- 4,000 a year, two in each shaft coupling. The hub passes 2.1 kN m, both ways, from a shaft to a toothed sleeve.
- Positions are measured from the hub's inner face, flush with the shaft end. A second hub faces it 10 mm away.
- Shaft: 55 r6, with a square-ended key 16 x 10 (DIN 6885) over the first 125 mm. The hub must come off again, pulled from the inner face.
- Sleeve teeth: 60, module 2.5, 20°, spaces 0.3 mm wide of nominal, tips 146 mm, roots 155 H8, full height from 7 to 36 mm. The mesh centre is at 25 mm.
- Sleeve lip: bore 142.5 mm, from 40 to 54 mm. It holds a 140 x 7 O-ring in a 151.5 mm groove centred at 47.25 mm.
- The sleeve tilts 1.5° and floats 2.5 mm either way. For inspection it slides 45 mm outward and must stay on the hub.
- Greased inside, dusty outside, -20 to 80 °C.

Sliding teeth need a hard skin on a tough core: 42CrMo4 bar, tempered, turned, hobbed, then nitrided.

- **Body.** At 140 mm it squeezes the O-ring 18%. It lies below the 143.75 mm tooth roots, so the hob runs out freely.
- **Length.** 122 mm uses the key: 76.4 kN on 3.9 mm of flank is 160 N/mm². The slid-back lip ends at 99 mm, still on the cylinder.
- **Tooth ring.** 20 mm wide. With float and tilt it reaches 39.5 mm, just short of the lip.
- **Tips.** A 154.92 h6 sphere centres the sleeve and lets it tilt.
- **Flanks.** Crowned to 200 mm, they bear 5.2 mm off centre at full tilt, clear of the tooth ends. The teeth are 0.3 mm thin at the middle for backlash.
- **Bore.** 55 H7, shrunk on. Two M8 holes in the inner face take a puller, once the hub is warmed.
- **Nose.** An 11 mm chamfer at 15° leads the seal on.

The model, in CadQuery:

```python
"""Hub."""

from math import acos, cos, degrees, pi, radians, sin, sqrt, tan
import cadquery as cq

EDGE = 1
CORNER_R = 0.5
MODULE, TEETH, PRESSURE_ANGLE = 2.5, 60, 20  # as in the sleeve
MESH_Z, TOOTH_W = 30, 20  # from midway between the two hubs to the middle of each hub's teeth, and their width: narrow, to float and tilt at once
BACKLASH = 0.6  # room to tilt, half off the hub's teeth and half off the sleeve's
CROWN_R = 200  # barrel of the hub's flanks: at full tilt they bear about 5 from their middle
HUB_ROOT_R = 0.5
PITCH_D = MODULE * TEETH
HUB_ROOT_D = PITCH_D - 2.5 * MODULE  # the roots run straight under the crown
CENTRING_D = PITCH_D + 2 * MODULE  # H8: the sleeve's roots, which ride on the hub's tips
BALL_D = CENTRING_D - 0.08  # h6: the hub's tips lie on this sphere, with 0.08 to 0.17 of play
BALL_W = TOOTH_W - 2 * EDGE  # between the chamfers that lead the teeth into mesh
BALL_END_D = sqrt(BALL_D**2 - BALL_W**2)
HUB_D, HUB_L, HUB_GAP = 140, 122, 10
NOSE_L, NOSE_ANGLE, NOSE_R = 11, 15, 1  # long chamfer that leads the seal on, rounded into the face
BORE_D, BORE_CHAMFER = 55, 1.5  # H7, shrunk on a shaft end 55 r6: 0.011 to 0.060 tight
KEY_W, KEY_DEPTH, KEY_R = 16, 4.3, 0.4  # DIN 6885 keyway, JS9, for a key 16 x 10; sealed with compound on the shaft, or grease would pass
PULLER_CIRCLE, PULLER_DEPTH = 122, 18  # two holes in the inner face, to draw the warmed hub off its shaft once the sleeve is slid back
PULLER_D, PULLER_DRILL, PULLER_THREAD = 8, 6.8, 14  # tapped M8
NOSE_D = HUB_D - 2 * NOSE_L * tan(radians(NOSE_ANGLE))
RING_Z = MESH_Z - HUB_GAP / 2
RING_FROM, RING_TO = RING_Z - TOOTH_W / 2, RING_Z + TOOTH_W / 2


def polar(r, angle):
    return (r * cos(radians(angle)), r * sin(radians(angle)))


def half_tooth(r, thinned):
    """Half the angle that an involute tooth spans at radius r."""
    pressure = radians(PRESSURE_ANGLE)
    here = acos(PITCH_D / 2 * cos(pressure) / r)
    return degrees((pi * MODULE / 2 - thinned) / PITCH_D + tan(pressure) - pressure - tan(here) + here)


def drilled(d, depth):
    """A blind hole from z = 0 down, with the point of a 118 degree drill."""
    return (
        cq.Workplane("XZ")
        .polyline([(0, 0), (0, -depth - d / 2 / tan(radians(118 / 2))), (d / 2, -depth), (d / 2, 0)])
        .close()
        .revolve(360, (0, 0, 0), (0, 1, 0))
        .val()
    )


def hub_gap(z):
    """The gap between two hub teeth, z from their middle; it widens toward their ends."""
    thinned = BACKLASH / 2 + z**2 / CROWN_R
    flank = [(r, 180 / TEETH - half_tooth(r, thinned)) for r in (HUB_ROOT_D / 2, PITCH_D / 2, BALL_D / 2 + 1)]
    left, right = ([polar(r, side * angle) for r, angle in flank] for side in (1, -1))
    return (
        cq.Sketch()
        .arc(*left)
        .segment(left[-1], right[-1])
        .arc(*right)
        .segment(right[0], left[0])
        .assemble()
        .vertices("<X")
        .fillet(HUB_ROOT_R)
        .reset()
        .moved(cq.Location((0, 0, RING_Z + z)))
    )


def keyway():
    return (
        cq.Workplane("XY")
        .center((BORE_D / 2 + KEY_DEPTH) / 2, 0)
        .rect(BORE_D / 2 + KEY_DEPTH, KEY_W)
        .extrude(HUB_L)
        .edges("|Z")
        .fillet(KEY_R)
    )


half, ends = TOOTH_W / 2, BALL_END_D / 2 - EDGE
gap = cq.Workplane("XY").placeSketch(*[hub_gap(z) for z in (-half - 0.5, 0, half + 0.5)]).loft().val()
gaps = cq.Workplane("XY").polarArray(0, 180 / TEETH, 360, TEETH).eachpoint(lambda place: gap.moved(place))

hub = (
    cq.Workplane("XZ")
    .moveTo(BORE_D / 2 + BORE_CHAMFER, 0)
    .lineTo(HUB_D / 2 - EDGE, 0)
    .lineTo(HUB_D / 2, EDGE)
    .lineTo(HUB_D / 2, RING_FROM)
    # tooth ring
    .lineTo(ends, RING_FROM)
    .lineTo(BALL_END_D / 2, RING_FROM + EDGE)
    .threePointArc((BALL_D / 2, RING_Z), (BALL_END_D / 2, RING_TO - EDGE))
    .lineTo(ends, RING_TO)
    .lineTo(HUB_D / 2, RING_TO)
    .lineTo(HUB_D / 2, HUB_L - NOSE_L)
    .lineTo(NOSE_D / 2, HUB_L)
    .lineTo(BORE_D / 2 + BORE_CHAMFER, HUB_L)
    .lineTo(BORE_D / 2, HUB_L - BORE_CHAMFER)
    .lineTo(BORE_D / 2, BORE_CHAMFER)
    .close()
    .revolve(360, (0, 0, 0), (0, 1, 0))
)
hub = hub.faces(">Z").edges(cq.selectors.RadiusNthSelector(1)).fillet(NOSE_R)
hub = (
    hub.edges("%CIRCLE")
    .filter(lambda e: abs(e.radius() - HUB_D / 2) < 0.01 and RING_FROM - 0.1 < e.Center().z < RING_TO + 0.1)
    .fillet(CORNER_R)
)
hub = hub.cut(keyway())

puller_places = [(0, side * PULLER_CIRCLE / 2) for side in (1, -1)]
puller_drill = drilled(PULLER_DRILL, PULLER_DEPTH)
hub = (
    hub.faces("<Z")
    .workplane(origin=(0, 0, 0))
    .pushPoints(puller_places)
    .hole(PULLER_D, PULLER_THREAD)
    .pushPoints(puller_places)
    .cutEach(lambda place: puller_drill.moved(place), True)
)

result = hub.cut(gaps)
```
